- Fixed body of a welding robot's crash sensor. Datum: its front face; back is toward the robot. Angles count from the top, clockwise seen from the front.
- Three 12 mm hard balls, centres 19 mm back on a 27 mm radius, at 30°, 150° and 270°. Two 6 mm stop dowels on 29 mm, at 210° and 330°.
- A 23 mm shaft leaves by the front and tilts 8° about a point 19 mm back. Its 38 mm collar lies 19 to 21.3 mm back.
- Front plate, over the shaft's dust boot: four M4 screws on a 31 mm radius, at 45°, 135°, 225° and 315°. A type plate lies in the side at 77°, from 23 mm back.
- A 67.8 mm piston slides from 35.5 to 64 mm back. A 6 mm pin on it points up, 39.75 mm back, and moves 5 mm.
- Rear plate: 67.95 mm spigot, 8 mm long, seated 72 mm back. On a 40 mm radius: M5 screws at 90° and 270°, a 4 mm dowel at 180°, four M5 x 80 screws from the front at 60°, 120°, 240° and 300°.
- Switch box on top, 58 x 51 mm: M3 screws 24 mm either side, at 25 and 67 mm.
- Springs press the balls forward with 790 to 1,090 N.
- Packed with grease. 400 a year.

The piston must run square to the balls, so I bore the 68 mm cylinder, face its front wall and drill the ball seats to one depth, all in one chucking. It is 6061-T6 bar, turned to 94 mm. The 13 mm wall is there for the long M5 screws, which pass down inside it with 3 mm of metal toward the bore.

The front wall is 19.5 mm thick. Each ball is pressed into a hole 0.04 mm under its size, until it sits in the drill's cone. Its centre lies 0.5 mm below the wall, so the hole grips it past its widest point. The shaft's opening is 34 mm at the front and flares to 39 mm, which clears the shaft at 8°.

On top, a flat 37 mm from the axis seats the switch box and leaves 3 mm over the bore. A slot through it, 13 mm long, lets the piston's pin travel. A plugged M8 hole in the side leads grease into the chamber.

The part in FreeCAD (millimetres):

```python
"""Sensor housing A. Z runs back, X is up and Y is the near side, on the right seen from the front; z = 0 lies 12 mm behind the front face."""

import math
import FreeCAD as App
import Part
from FreeCAD import Vector


def holes(places, d, depth, pitch=0, core=0, counterbore=(), countersink=0, cone=False):
    """Cutters for like holes. Each place is a point in a mouth and the direction out of the metal.

    With a pitch they are tapped, to that depth; core is the depth of the tap drill.
    counterbore: diameter, depth. cone: something seats in the 118 degree point of the drill.
    """
    steps = [(d, depth)]
    if core > depth:
        steps.append((d - pitch, core))
    if counterbore:
        steps.append(counterbore)
    cutters = []
    for mouth, out in places:
        for step_d, step_depth in steps:
            cutters.append(Part.makeCylinder(step_d / 2, step_depth + 1, mouth - out * step_depth, out))
        if cone:
            height = POINT * d / 2
            cutters.append(Part.makeCone(0, d / 2, height, mouth - out * (depth + height), out))
        if countersink:
            height = countersink / 2 - d / 4
            cutters.append(Part.makeCone(d / 4, countersink / 2, height, mouth - out * height, out))
            cutters.append(Part.makeCylinder(countersink / 2, 2, mouth, out))
    return cutters


def rear(x, y, z):
    """A place on a face that looks toward +Z."""
    return Vector(x, y, z), Vector(0, 0, 1)


def front(x, y, z):
    """A place on a face that looks toward -Z."""
    return Vector(x, y, z), Vector(0, 0, -1)


def radial(angle, radius, z):
    """A place that looks away from the axis."""
    return facing(angle, *polar(radius, angle), z)


def facing(angle, x, y, z):
    """A place that looks the way of that angle: 0 up, 90 to the near side, 180 down."""
    return Vector(x, y, z), Vector(*polar(1, angle), 0)


def polar(radius, angle):
    return radius * math.cos(math.radians(angle)), radius * math.sin(math.radians(angle))


def spaced(count, first=0):
    return [first + 360 / count * k for k in range(count)]


PRESS = 0.04  # interference of a press fit
LEAD_IN = 0.8  # chamfer in the mouth of a fitted hole, on the diameter
DOWEL_PLAY = 0.02  # of a reamed hole that a dowel slides in
POINT = math.tan(math.radians(31))  # height of a 118 degree drill's point, for each mm of radius
PIVOT_Z = 7
PUSH = 5
CYLINDER_D, WALL_Z, WALL_HOLE, HOUSING_END = 68, PIVOT_Z + 0.5, 39, 60  # the housing's bore, and its front wall
BALL_D, BALL_R, BALL_ANGLES = 12, 27, spaced(3, 60)
STOP_D = 6
STOP_IN = 9
STOP_R = 29
STOP_ANGLES = (120, 240)
PISTON_Z = 23.5
PISTON_T = 8.5
DOG_ANGLE = 270
DOG_D = 6
DOG_Z = PISTON_Z + PISTON_T / 2


def wall_holes(clock=0):
    """In the housing's front wall: each ball is pressed down into the cone of its hole."""
    depth = WALL_Z - PIVOT_Z + BALL_D / 2 * math.hypot(1, POINT) - POINT * (BALL_D - PRESS) / 2
    ball_seats = holes([rear(*polar(BALL_R, angle + clock), WALL_Z) for angle in BALL_ANGLES], BALL_D - PRESS, depth, cone=True)
    stop_dowel_holes = holes([rear(*polar(STOP_R, angle + clock), WALL_Z) for angle in STOP_ANGLES], STOP_D - 0.03, STOP_IN + 0.8)
    return ball_seats + stop_dowel_holes


HOUSING_A_D = 94
HOUSING_A_Z = -12
CLOCK_A = 360 - DOG_ANGLE  # turns balls and stop dowels to suit the piston, whose pin, the dog, is on top
BOOT_A_D = 37
FRONT_SCREW_R = 31
LABEL_ANGLE, LABEL_R, LABEL_Z, LABEL_W, GREASE_Z = 77, 44.8, 11, 22, -2
BOX_SEAT = 37
BOX_Z = 8
BOX_SCREW_Y = 24
BOX_SCREW_Z = (13, 55)
RIM_SCREW_R = 40
MOUNT_SCREW_SUNK = 3.5
GREASE_R = 25  # where the grease way opens into the chamber
# corners (diameter, z), up the outside and back down the bore; a third item chamfers the corner
HOUSING_A = [
    (HOUSING_A_D, HOUSING_A_Z, 0.6), (HOUSING_A_D, HOUSING_END, 0.3),
    (CYLINDER_D, HOUSING_END, 0.8), (CYLINDER_D, WALL_Z), (WALL_HOLE, WALL_Z, 0.3),
    (WALL_HOLE, 2), (BOOT_A_D - 3, -1), (BOOT_A_D - 3, HOUSING_A_Z, 0.5)]
FRONT_SCREWS = [polar(FRONT_SCREW_R, angle) for angle in spaced(4, 45)]
PLATE_A_SCREWS, MOUNT_A_DOWEL = [polar(RIM_SCREW_R, angle) for angle in (90, 270)], polar(RIM_SCREW_R, 180)
MOUNT_A_SCREWS = [polar(RIM_SCREW_R, angle) for angle in (60, 120, 240, 300)]
BOX_SCREWS = [(side * BOX_SCREW_Y, z) for side in (1, -1) for z in BOX_SCREW_Z]
HOUSING_A_WALL_HOLES = wall_holes(CLOCK_A)
HOUSING_A_FRONT_HOLES = [
    # front plate threads
    *holes([front(x, y, HOUSING_A_Z) for x, y in FRONT_SCREWS], 4, 7.5, 0.7, 9.5),
    # mount screw holes
    *holes([front(x, y, HOUSING_A_Z) for x, y in MOUNT_A_SCREWS], 5.5, 37, counterbore=(9.5, MOUNT_SCREW_SUNK))]
HOUSING_A_REAR_HOLES = [
    # rear plate threads
    *holes([rear(x, y, HOUSING_END) for x, y in PLATE_A_SCREWS], 5, 15.5, 0.8, 18),
    # mount screw holes
    *holes([rear(x, y, HOUSING_END) for x, y in MOUNT_A_SCREWS], 6, 37),
    # dowel hole
    *holes([rear(*MOUNT_A_DOWEL, HOUSING_END)], 4 + DOWEL_PLAY, 6, countersink=4 + LEAD_IN)]
HOUSING_A_TOP_HOLES = holes([facing(0, BOX_SEAT, y, z) for y, z in BOX_SCREWS], 3, 9, 0.5, 10.2)  # box threads
GREASE_HOLES = [
    # grease way
    *holes([radial(LABEL_ANGLE, HOUSING_A_D / 2, GREASE_Z)], 4, HOUSING_A_D / 2 - GREASE_R + 2),
    # grease plug thread
    *holes([radial(LABEL_ANGLE, HOUSING_A_D / 2, GREASE_Z)], 8, 16.5, 1.25, 19, counterbore=(16, 4.5))]
GREASE_OUTLET = holes([rear(*polar(GREASE_R, LABEL_ANGLE), WALL_Z)], 3, WALL_Z - GREASE_Z)


def section(corners):
    """Half of a turned piece's section, to be revolved about Z."""
    vertices = [Vector(corner[0] / 2, 0, corner[1]) for corner in corners]
    points = []
    for k, corner in enumerate(corners):
        vertex = vertices[k]
        if len(corner) == 3:
            for neighbour in (vertices[k - 1], vertices[(k + 1) % len(vertices)]):
                points.append(vertex + (neighbour - vertex).normalize() * corner[2])
        else:
            points.append(vertex)
    return Part.Face(Part.makePolygon(points + [points[0]]))


def slot(radius, start, end, width, depth):
    """A round-ended slot along the axis, on top, from start to end over all."""
    r = width / 2
    low, high = start + r, end - r
    a, b = Vector(radius, -r, low), Vector(radius, r, low)
    c, d = Vector(radius, r, high), Vector(radius, -r, high)
    outline = Part.Wire([
        Part.Arc(a, Vector(radius, 0, start), b).toShape(),
        Part.LineSegment(b, c).toShape(),
        Part.Arc(c, Vector(radius, 0, end), d).toShape(),
        Part.LineSegment(d, a).toShape()])
    return Part.Face(outline).extrude(Vector(depth, 0, 0))


def pad(angle, radius, start, end, width, corner, depth):
    """A block along the axis, with round corners, that rises outward from the radius."""
    block = Part.makeBox(depth, width, end - start, Vector(radius, -width / 2, start))
    block = block.makeFillet(corner, [e for e in block.Edges if e.BoundBox.XLength > depth / 2])
    return block.rotated(Vector(0, 0, 0), Vector(0, 0, 1), angle)


def dog_way(radius, width, depth):
    return slot(radius, DOG_Z - width / 2 - 0.5, DOG_Z + PUSH + width / 2 + 0.5, width, depth)


def label_recess():
    """For the type plate; it is open toward the rear."""
    return pad(LABEL_ANGLE, LABEL_R, LABEL_Z, HOUSING_END + 4, LABEL_W, 2.1, 5)


housing = section(HOUSING_A).revolve(Vector(0, 0, 0), Vector(0, 0, 1), 360)
housing = housing.cut(pad(0, BOX_SEAT, BOX_Z, HOUSING_END + 10, 80, 1, 15))  # seat of the switch box
housing = housing.cut(label_recess())
housing = housing.cut(dog_way(CYLINDER_D / 2 - 1, DOG_D + 1, 10))
for cutter in [*HOUSING_A_WALL_HOLES, *HOUSING_A_FRONT_HOLES, *HOUSING_A_REAR_HOLES, *HOUSING_A_TOP_HOLES, *GREASE_HOLES, *GREASE_OUTLET]:
    housing = housing.cut(cutter)

result = housing.removeSplitter()
Part.show(result)
```
